Four strips of eight 0.2 ml tubes must spin at 6,000 rpm. Holes are 6.1 mm at 9 mm pitch; a tube reaches about 21 mm below its rim and weighs about 0.35 g filled.

Datum: top of the drive hub, on its axis. Hub: 14 mm across at z = -8, tapering inward 0.55° going up, flats 12 mm apart. A 45° flank below z = -8 leads into a 12.8 mm groove, and a 19 mm disc starts at z = -10.5. It goes on and off by hand with at most 25 N.

A fixed cone lies beneath: z = -14 at 16.5 mm radius, -25 at 37 mm. The lid leaves 50 mm radius at z = 7.

When not in use it is held in a 74 mm long pocket by two rubber lips, 70.6 mm apart, that catch its ends.

One per machine, 20,000 a year.

Strips are straight, so the rotor is a trough: a flat floor and two wings at 40°, each with two rows of eight holes. Eight holes span 63 mm between end centres. At 73 mm the rotor leaves about 2 mm beyond the end holes, and the lips catch 1.2 mm at each end.

A wing carries 16 tubes, each pulling up to 0.00035 × 628² × 0.043 = 6 N. The wings are 3 mm thick; I estimate 14 to 16 MPa at the webs and hole edges, to be tested.

A dome in the middle rises 4.5 mm above the hub's top. It lets the floor hang low round the hub while the tubes' tips still clear the cone by about 3 mm.

The part is moulded in ABS, gated at the dome's centre. Two fingers hook into the hub's groove, and windows in the dome above them let the mould form the hooks without slides.

The part in build123d (millimetres):

```python
"""Strip rotor."""

from math import cos, radians, sin, tan
from build123d import *

UP = (Align.CENTER, Align.CENTER, Align.MIN)
POST_DRAFT = tan(radians(0.6))
HUB_D = 14
HUB_FLATS = 12
HUB_TAPER = 0.55
GROOVE_Z = 8
SOCKET_R, SOCKET_WALL, SOCKET_L, SOCKET_PLAY, CHEEK_W, ROOF = 7.1, 1.3, 10, 0.04, 11.2, 2
FINGER_W, FINGER_T, FINGER_TIP, HOOK_R, HOOK_PRELOAD = 4.8, 1.35, 1, 6.5, 0.12
DIMPLE_D = 2
TILT = 40
ROTOR_R = 40.5
STRIP_L, STRIP_T, STRIP_FLOOR, WING_L, WING_ROWS = 73, 3, 12.5, 20.5, (6.8, 15.8)
DOME_D, DOME_H, DOME_Z = 23, 10, 4.5  # the dome's height over the hub keeps the tubes' tips 3 off the fixed cone
STRIP_Z = DOME_Z - DOME_H
WING = Pos(0, STRIP_FLOOR, STRIP_Z) * Rot(X=TILT)
STRIP_PITCH, STRIP_HOLE, STRIP_LEAD = 9, 6.1, 0.5  # pitch 9, tube 0.2 hole


def across(points, width, x=0):
    """A (y, z) outline drawn out along x."""
    with BuildPart() as prism:
        with BuildSketch(Plane.YZ.offset(x - width / 2)):
            Polygon(*points, align=None)
        extrude(amount=width, dir=(1, 0, 0))
    return prism.part


def turned(points):
    """An (r, z) outline revolved about z."""
    with BuildPart() as ring:
        with BuildSketch(Plane.XZ):
            Polygon(*points, align=None)
        revolve()
    return ring.part


def trough(length):
    """The strip rotor's floor and wings."""
    c, s = cos(radians(TILT)), sin(radians(TILT))
    y, z = STRIP_FLOOR + WING_L * c, STRIP_Z + WING_L * s
    half = [(STRIP_FLOOR + STRIP_T * tan(radians(TILT / 2)), STRIP_Z - STRIP_T), (y + STRIP_T * s, z - STRIP_T * c), (y, z), (STRIP_FLOOR, STRIP_Z)]
    return across(half + [(-u, v) for u, v in half[::-1]], length)


def blade(width, z):
    """A slab along x that thickens upward from z by the draft."""
    low, high = width / 2, width / 2 + 20 * POST_DRAFT
    return across([(-low, z), (low, z), (high, z + 20), (-high, z + 20)], 2 * ROTOR_R)


def gate_dimple(z):
    """Left where the sprue is drilled off."""
    return turned([(0, z - 0.3 * DIMPLE_D), (DIMPLE_D / 2, z), (0, z)])


def hook_ramp(r):
    """A point of the hook's back, drawn free: it lies HOOK_PRELOAD inside the flank of the hub's groove, and so pulls the rotor down."""
    return r, r + HOOK_PRELOAD - HUB_D / 2 - GROOVE_Z


def hub_radius(z):
    return HUB_D / 2 - (GROOVE_Z + z) * tan(radians(HUB_TAPER))


def at_fingers(points):
    """An (x, z) outline as wide as a finger, on both sides of the socket."""
    with BuildPart() as pair:
        with BuildSketch(Plane.XZ):
            Polygon(*points, align=None)
        extrude(amount=FINGER_W, both=True)
        mirror(about=Plane.YZ)
        add(blade(FINGER_W, -SOCKET_L), mode=Mode.INTERSECT)
    return pair.part


def hook_windows():
    """Openings in the strip rotor's dome, over the hooks."""
    return at_fingers([(4.7, DOME_Z + 1), (4.9, hook_ramp(HOOK_R)[1]), hook_ramp(HOOK_R), hook_ramp(SOCKET_R), (SOCKET_R + 0.13, DOME_Z + 1)])


def socket():
    """The coupling to the hub: the hub's taper centres two cheeks, its flats drive them, and two fingers hook into its groove"""
    r, out = SOCKET_R, SOCKET_R + SOCKET_WALL
    with BuildPart() as sleeve:
        add(turned([(0, -SOCKET_L), (out, -SOCKET_L), (out + 0.12, 0), (0, 0)]))
        with BuildSketch():
            Circle(hub_radius(0) + SOCKET_PLAY / 2)
            Rectangle(2 * out, HUB_FLATS + SOCKET_PLAY, mode=Mode.INTERSECT)
        extrude(amount=-SOCKET_L, taper=-HUB_TAPER, mode=Mode.SUBTRACT)
        with Locations((0, 0, -SOCKET_L)):
            Cone(r + 0.4, r - 1.6, 2, align=UP, mode=Mode.SUBTRACT)  # lead-in
        add(blade(CHEEK_W, -SOCKET_L), rotation=(0, 0, 90), mode=Mode.INTERSECT)
        add(at_fingers([(r, 0), hook_ramp(r), hook_ramp(HOOK_R), (HOOK_R + 0.02, 1.1 - SOCKET_L), (r + 0.1, -SOCKET_L), (r + FINGER_TIP, -SOCKET_L), (r + FINGER_T, 0)]))
    return sleeve.part


def strip_holes():
    """The mouths of one wing's holes; z runs up the tube."""
    return [WING * Pos((k - 3.5) * STRIP_PITCH, row) for row in WING_ROWS for k in range(8)]


r, under, hole = DOME_D / 2, STRIP_Z - STRIP_T, STRIP_HOLE / 2
with BuildPart() as rotor:
    add(trough(STRIP_L))
    draft(rotor.faces().filter_by(Axis.X), Plane.XY.offset(under), 0.6)
    fillet([e for e in rotor.edges() if abs(e.length - STRIP_T) < 0.01], 3.5)
    with BuildSketch(Plane.XZ) as dome:
        Polygon((0, under), (STRIP_FLOOR - 0.1, STRIP_Z), (r, STRIP_Z), (r - 1.1, DOME_Z), (0, DOME_Z), align=None)
        for z, radius in ((DOME_Z, 5), (STRIP_Z, 0.8)):
            fillet(dome.vertices().sort_by_distance((r, z))[0], radius)
    revolve()
    add(turned([(0, under), (r - 1.6, under), (r - 1.9, 0), (3.6, 0), (3.4, DOME_Z - ROOF), (0, DOME_Z - ROOF)]), mode=Mode.SUBTRACT)
    add(gate_dimple(DOME_Z), mode=Mode.SUBTRACT)
    with Locations((r + 3.5, 0, STRIP_Z)):  # the small ring beside the dome
        add(turned([(0.7, 0), (1, -0.2), (1.5, -0.2), (1.8, 0)]), mode=Mode.SUBTRACT)
    with PolarLocations(0, 2), Locations(*strip_holes()):
        add(turned([(0, -STRIP_T - 0.1), (hole, -STRIP_T - 0.1), (hole, -STRIP_LEAD), (hole + STRIP_LEAD + 0.1, 0.1), (0, 0.1)]), mode=Mode.SUBTRACT)
    add(socket())
    add(hook_windows(), mode=Mode.SUBTRACT)

result = rotor.part
```
